Inside a bakeable vacuum valve, this part joins the stem to the sealing disc and closes the moving end of the bellows. Vacuum surrounds the bellows; room air fills it. Heights start at the face that pushes the disc.

- Disc: hub 10 mm across. Its shank is 6 mm across and 6.5 mm long, needs 0.2 mm of float a side, and has a 3 mm cross hole at 3 mm.
- Disc pin: 2.5 by 12 mm, must stay fixed in this part.
- Bellows: 0.15 mm stainless foil, 25 mm outside, 13 mm inside, starting at 7.5 mm.
- Stem: 11.9 mm across, shoulder at 30 mm, with an M8 end 11 mm long.
- A spanner must hold the part from the disc side while a nut on the stem's far end is tightened.
- It passes through a 27 mm neck at service.
- Thrust 3,450 N; bake at 450 °C; leak below 1e-9 mbar l/s; no trapped gas.
- Quantity: 500 a year.

One piece of 316L, turned from bar, serves as disc holder, bellows end and stem socket, so the only vacuum joint on it is the bellows weld. The disc's socket and the stem's thread are both blind, with 8 mm of solid metal between them to part vacuum from air.

The plate tapers to a rim 25 mm across and 0.3 mm thick. A thicker edge would draw the heat away from 0.15 mm foil during welding. Behind it a 12 mm post runs inside the bellows with 0.5 mm a side.

The socket is 6.4 mm across for the disc's float. A groove 0.3 mm deep across the land vents it, since the hub would otherwise shut gas in. The land carries 3,450 N / 38 mm² = 91 MPa.

The nose has two flats 12 mm apart for the spanner, which also lets the 12 mm pin end flush. The pin's hole is 2.48 mm, a 0.02 mm press fit, in 2.8 mm of wall each side.

CAD program (build123d, mm):

```python
"""Carrier. The disc's hub bears on z = 0, and the bellows is welded to the plate's thin rim. A spanner on the flats holds the part while the nut on the stem's far end is tightened."""

from build123d import *

EDGE = 0.3
SHANK_D = 6
SHANK_L = 6.5
DISC_FLOAT = 0.2
PIN_D = 2.5
PIN_AT = 3
NOSE_D, NOSE_FLATS, NOSE_L, PLATE_TOP, CARRIER_L, LAND_VENT_W, LAND_VENT = 14, 12, 5.5, 7.5, 30, 1.5, 0.3
BELLOWS_D = 25
BELLOWS_LIP = 0.3
STEM_D = 12
STEM_THREAD = 8
STEM_FOOT = 11
CUT = Mode.SUBTRACT


def turn(*corners, mode=Mode.ADD):
    """Revolves an outline of (diameter, z) corners about Z."""
    with BuildSketch(Plane.XZ) as half:
        Polygon(*[(d / 2, z) for d, z in corners], align=None)
    revolve(half.sketch, Axis.Z, mode=mode)


def rounds(d, start, end, places=((0, 0),), plane=Plane.XY, mode=Mode.ADD, taper=0):
    """A round boss at each place, from start to end along the plane's normal."""
    with BuildSketch(plane.offset(start)) as circles:
        with Locations(*places):
            Circle(d / 2)
    extrude(circles.sketch, end - start, mode=mode, taper=taper)


def holes(d, start, end, places=((0, 0),), plane=Plane.XY):
    rounds(d, start, end, places, plane, CUT)


def tapped(d, pitch, depth, face, way, places=((0, 0),)):
    """Blind threads along Z, with the core hole one and a half pitches deeper."""
    holes(d, face, face + way * depth, places)
    holes(d - pitch, face, face + way * (depth + 1.5 * pitch), places)


def block(xs, ys, zs, corner=0, mode=Mode.ADD, taper=0):
    """A block between two values of x, y and z, its upright corners rounded."""
    with BuildSketch(Plane.XY.offset(zs[0])) as plan:
        with Locations((sum(xs) / 2, sum(ys) / 2)):
            Rectangle(abs(xs[1] - xs[0]), abs(ys[1] - ys[0]))
        if corner:
            fillet(plan.vertices(), corner)
    extrude(plan.sketch, zs[1] - zs[0], mode=mode, taper=taper)


def spanner_flats(across, start, end):
    for side in (-1, 1):
        block((-across, across), (side * across / 2, side * across), (start, end), mode=CUT)


def rims(piece, *corners):
    """The round edges about Z at these (diameter, z) corners."""
    return [e for e in piece.edges().filter_by(GeomType.CIRCLE) for d, z in corners
            if abs(2 * e.radius - d) < 0.11 and (e.arc_center - Vector(0, 0, z)).length < 0.01]


def span(width, middle=0):
    return middle - width / 2, middle + width / 2


socket = SHANK_D + 2 * DISC_FLOAT
with BuildPart() as carrier:
    turn((0, 0), (NOSE_D, 0), (NOSE_D, NOSE_L), (BELLOWS_D, PLATE_TOP - BELLOWS_LIP), (BELLOWS_D, PLATE_TOP),
         (STEM_D, PLATE_TOP), (STEM_D, CARRIER_L), (0, CARRIER_L))
    holes(socket, 0, SHANK_L + 0.5)
    chamfer(rims(carrier, (STEM_D, CARRIER_L), (socket, 0)), EDGE)
    spanner_flats(NOSE_FLATS, 0, NOSE_L - 0.1)
    holes(PIN_D - 0.02, -NOSE_D, NOSE_D, [(0, PIN_AT)], Plane.XZ)
    block((0, NOSE_D), span(LAND_VENT_W), (0, LAND_VENT), mode=CUT)  # vents the socket
    tapped(STEM_THREAD, 1.25, STEM_FOOT + 2, CARRIER_L, -1)

result = carrier.part
```
